Four rods per cylinder, 4,000 a year, hold an air cylinder's stack together. From the head's joint face upward come a 13 mm block, a 131 mm tube and another 13 mm block, then a cap whose nuts, threaded #8-32 for 6.3 mm, start 3.5 mm above its own joint face. The head is tapped #8-32 right through its 19 mm, but screws from below fill the lowest 8.4 mm. The blocks have 5 mm holes for the rods, the cap has 4.5 mm ones, and the head's threads are countersunk at 45° to 4.76 mm at the joint face. Air at 25 bar in the 25.4 mm bore pulls each rod with 317 N, on top of 1.2 kN from its nut, and when the nuts come off for service the rods must stay in the head.

Bright bar in free-cutting steel is strong enough and threads quickly; it is blackened against rust.

The 4.76 mm shank passes the blocks' 5 mm holes with 0.12 mm all round. It is 156 mm between shoulders, 1 mm short of the cap at 157 mm, so the nut clamps the stack and not the rod's own shoulder.

Each end has a 9.6 mm stud, threaded #8-32 over its last 7.3 mm. In the head that ends 1 mm above the screws from below, and at the top it enters the nut by 5.1 mm. Both ends are alike, so a rod can't go in the wrong way round.

A small cone at each shoulder leads the rod through the blocks and seats it in the head. A slot 0.8 mm wide lets a driver tighten it there with thread lock.

The weakest section is the 3.1 mm thread relief. Even with both loads added, 1,517 N on 7.5 mm² is about 200 MPa, roughly half of yield for cold-drawn bar.

The part in build123d (millimetres):

```python
"""Tie rod. Both ends are alike. The lower shoulder is z = 0; its cone leads it through the blocks and seats in the head."""

from collections import namedtuple
from build123d import *

INCH = 25.4
UP = (Align.CENTER, Align.CENTER, Align.MIN)
DOWN = (Align.CENTER, Align.CENTER, Align.MAX)
Thread = namedtuple("Thread", "d pitch drill")
NO_8 = Thread(4.17, INCH / 32, 3.45)
LEAD = 0.6  # lead-in on the ends of the threads
BODY_Z = 43.5  # places the stack in the product, and cancels out of TIE_L
FLOOR_H = 25
HEAD_H = 19
BLOCK_H = 13
TUBE_L = 131
TIE_D = 4.76
TIE_STUD_L, TIE_RELIEF_D, TIE_RELIEF_W = 9.6, 3.1, 2
TIE_SLOT_W, TIE_SLOT_DEPTH = 0.8, 1.1  # for the driver that seats it in the head
TIE_GAP = 1  # its upper shoulder stays clear of the cap, so that the nut clamps the stack
TIE_CONE = (TIE_D - NO_8.d) / 2
HEAD_Z = BODY_Z + FLOOR_H
FRONT_BLOCK_Z = HEAD_Z + HEAD_H
TUBE_Z = FRONT_BLOCK_Z + BLOCK_H
CAP_Z = TUBE_Z + TUBE_L + BLOCK_H
TIE_L = CAP_Z - FRONT_BLOCK_Z - TIE_GAP  # between its shoulders


def groove(z, width, root_d, outer_d):
    """A square groove round the z axis, from z upward."""
    with Locations((0, 0, z)):
        add(Solid.make_cylinder(outer_d / 2, width) - Solid.make_cylinder(root_d / 2, width), mode=Mode.SUBTRACT)


def underside(z=0):
    return Plane(origin=(0, 0, z), x_dir=(1, 0, 0), z_dir=(0, 0, -1))


def rims(part, z, d):
    """The circular edges of that diameter at that height."""
    return [e for e in part.edges().filter_by(GeomType.CIRCLE)
            if abs(e.radius - d / 2) < 1e-3 and abs(e.arc_center.Z - z) < 1e-3]


with BuildPart() as rod:
    Cylinder(TIE_D / 2, TIE_L, align=UP)
    with Locations(underside(), Plane.XY.offset(TIE_L)):
        Cone(TIE_D / 2, NO_8.d / 2, TIE_CONE, align=UP)
        Cylinder(NO_8.d / 2, TIE_STUD_L, align=UP)
    chamfer(rims(rod, -TIE_STUD_L, NO_8.d) + rims(rod, TIE_L + TIE_STUD_L, NO_8.d), LEAD)
    for z in (-TIE_CONE - TIE_RELIEF_W, TIE_L + TIE_CONE):
        groove(z, TIE_RELIEF_W, TIE_RELIEF_D, TIE_D)
    with Locations(underside(-TIE_STUD_L), Plane.XY.offset(TIE_L + TIE_STUD_L)):
        Box(TIE_D, TIE_SLOT_W, TIE_SLOT_DEPTH, align=DOWN, mode=Mode.SUBTRACT)

result = rod.part
```
